A removable link joins the two aluminium neutral bars of a 200 A house panel; with it taken out, one bar serves as ground and the other as neutral. From the centre line, the panel's underside and the insulating deck, the bars are 12 mm wide, centred at x ±118, with flat tops 20 mm off the deck and lower ends 73 mm up, and each has an M6 thread 85 mm up for a screw with a 14 mm conical washer. In the worst case the link carries the full 200 A; live bars, 3 mm thick on the deck, begin 106.5 mm up, the earthed side walls stand at x ±179.5, the air is damp at -25 to 40 °C, and yearly demand is 60,000.

Both bar tops lie in one plane, so a straight flat strap is enough, and two screws free it when ground and neutral must be parted.

- **Section:** 24 × 3 mm of copper gives 200 / 72 = 2.8 A/mm². The 6.6 mm holes narrow it only over the joints, where current is already passing down into the bars. Aluminium would need about 1.6 times as much, 115 mm².
- **Width:** centred 85 mm up, it ends at 97, √(9.5² + 17²) = 19.5 mm from the live bars, and its lower edge is flush with the bars' ends. It also supports the whole 14 mm washer.
- **Length:** 260 mm, 12 mm past each hole, so it covers the full width of both bars and stays 49.5 mm from the walls.
- **Making:** one stroke of a compound die pierces and blanks it. Tin plating keeps bare copper off the aluminium, where damp would corrode the joint.

CAD program (FreeCAD, mm):

```python
"""Tie bar, drawn along y from the middle of its underside; in the panel it lies along x, centred 85 up, with its underside 20 off the deck."""

import FreeCAD as App
import Part
from FreeCAD import Vector

CU = 3
BAR_X = 118
STRAP_W = 24
CORNER_R = 2
start = -BAR_X - STRAP_W / 2
end = BAR_X + STRAP_W / 2
holes = {-BAR_X: 6.6, BAR_X: 6.6}

bar = Part.makeBox(STRAP_W, end - start, CU, Vector(-STRAP_W / 2, start, 0))
corners = [
    e for e in bar.Edges
    if e.BoundBox.ZLength > CU / 2
]
bar = bar.makeFillet(CORNER_R, corners)

for y, d in holes.items():
    bar = bar.cut(Part.makeCylinder(d / 2, CU + 2, Vector(0, y, -1)))

result = bar
Part.show(result)
```
